The lid of the robot's bin is locked at the front by a sliding bolt in the head. I need the catch on the lid that the bolt enters. Datum: the lid's flat underside, with x along the bolt.

- Bolt: 6 mm in diameter, 28 below the underside. Its tip is at x 7 when locked and x −3 when drawn.
- Fixing: two M4 screws from below, at x 15 and 29, through the lid's plastic skin into a tapped plate.
- Shut switch: an 8 mm proximity sensor at x 46 looks up and should see this part from 1.5 mm.
- Room: the catch drops through a slot 11 (along x, centred on 1.5) by 28, and a ring lies 37 below the underside.

Someone tugging at the locked lid puts about 110 N on it. The position must be adjustable, as lid and bolt never quite line up. 300 a year.

One bent strip can be both catch and switch target. I laser cut it from 3 mm S235, which a proximity sensor sees well, bend it to an L and zinc plate it.

The upright leg stands at x 0 to 3, inside the bolt's stroke. It ends 35.5 below the lid, 1.5 above the ring, and leaves 3 mm of steel under the eye. The eye is 9 mm, so the bolt has 1.5 mm of play all round. The screw holes are 5.5 mm for M4, which lets the catch shift by 0.75 mm each way before it is tightened.

The flat leg runs on to x 54, so it covers the whole sensor face at 46. The strip is 18 mm wide. Under the tug, the weakest place is the first screw hole: 110 N × 13.5 mm over 12.5 × 3² / 6, less 3% for the broken edges, is 82 MPa, about a third of the steel's yield.

On the open lid the upright leg sticks out 35.5 mm toward whoever reaches into the bin, where square corners and sharp edges could cut a hand or a forehead. So the strip's four corners have a radius of 5 mm, which still leaves the 3 mm under the eye and covers the sensor face. The edges of the outline and the eye are broken by 0.5 mm before plating. The screw holes are only deburred: a break would widen their mouths to 6.5 mm, and an M4 button head, 7.6 mm across, would lose its seat on one side when the catch is shifted all the way.

CAD program (FreeCAD, mm):

```python
"""Striker."""

import math
import FreeCAD as App
import Part
from FreeCAD import Vector

CLEAR = {3: 3.4, 4: 4.5, 5: 5.5, 6: 6.6}  # clearance holes; a tapped hole is drawn at its thread's diameter
LINER_Z = 731
LATCH_Z = 703
STRIKER_T = 3
STRIKER_W = 18
STRIKER_EYE = 9
STRIKER_SCREWS = (15, 29)
STRIKER_CORNER, STRIKER_BREAK = 5, 0.5  # radius of the free corners, and chamfer on the cut edges: hands and heads meet them on the open lid
STRIKER = [(STRIKER_T / 2, LATCH_Z - 7.5 - LINER_Z), (STRIKER_T / 2, -STRIKER_T / 2), (54, -STRIKER_T / 2)]


def sheet_section(middle, thickness, y):
    """The section of a bent strip about its middle line; the inside radius is one thickness."""
    (_, low), (x, z), (end, _) = middle
    left, top = x - thickness / 2, z + thickness / 2
    inside, outside = thickness, 2 * thickness
    cx, cz = left + outside, top - outside  # centre of the bend

    def on_bend(radius):
        reach = radius * math.sqrt(0.5)
        return Vector(cx - reach, y, cz + reach)

    a = Vector(left, y, low)
    b = Vector(left, y, cz)
    c = Vector(cx, y, top)
    d = Vector(end, y, top)
    e = Vector(end, y, top - thickness)
    f = Vector(cx, y, top - thickness)
    g = Vector(left + thickness, y, cz)
    h = Vector(left + thickness, y, low)
    curves = [
        Part.LineSegment(a, b),
        Part.Arc(b, on_bend(outside), c),
        Part.LineSegment(c, d),
        Part.LineSegment(d, e),
        Part.LineSegment(e, f),
        Part.Arc(f, on_bend(inside), g),
        Part.LineSegment(g, h),
        Part.LineSegment(h, a),
    ]
    return Part.Face(Part.Wire([curve.toShape() for curve in curves]))


striker = sheet_section(STRIKER, STRIKER_T, -STRIKER_W / 2).extrude(Vector(0, STRIKER_W, 0))
striker = striker.makeFillet(STRIKER_CORNER, [e for e in striker.Edges if abs(e.Length - STRIKER_T) < 0.01])
striker = striker.cut(Part.makeCylinder(STRIKER_EYE / 2, STRIKER_T + 2, Vector(-1, 0, LATCH_Z - LINER_Z), Vector(1, 0, 0)))

foot = [e for e in striker.Edges
        if abs(e.CenterOfMass.z - STRIKER[0][1]) < 0.01 and e.Length > STRIKER_T + 0.01]  # from here the chamfer runs on round the whole outline
eye = [e for e in striker.Edges if isinstance(e.Curve, Part.Circle) and len(e.Vertexes) == 1]
striker = striker.makeChamfer(STRIKER_BREAK, foot + eye)

screws = [Part.makeCylinder(CLEAR[5] / 2, STRIKER_T + 2, Vector(x, 0, -STRIKER_T - 1)) for x in STRIKER_SCREWS]
striker = striker.cut(screws)  # wide, so that it can be set to the bolt; only deburred, to seat the screw heads

result = striker
Part.show(result)
```
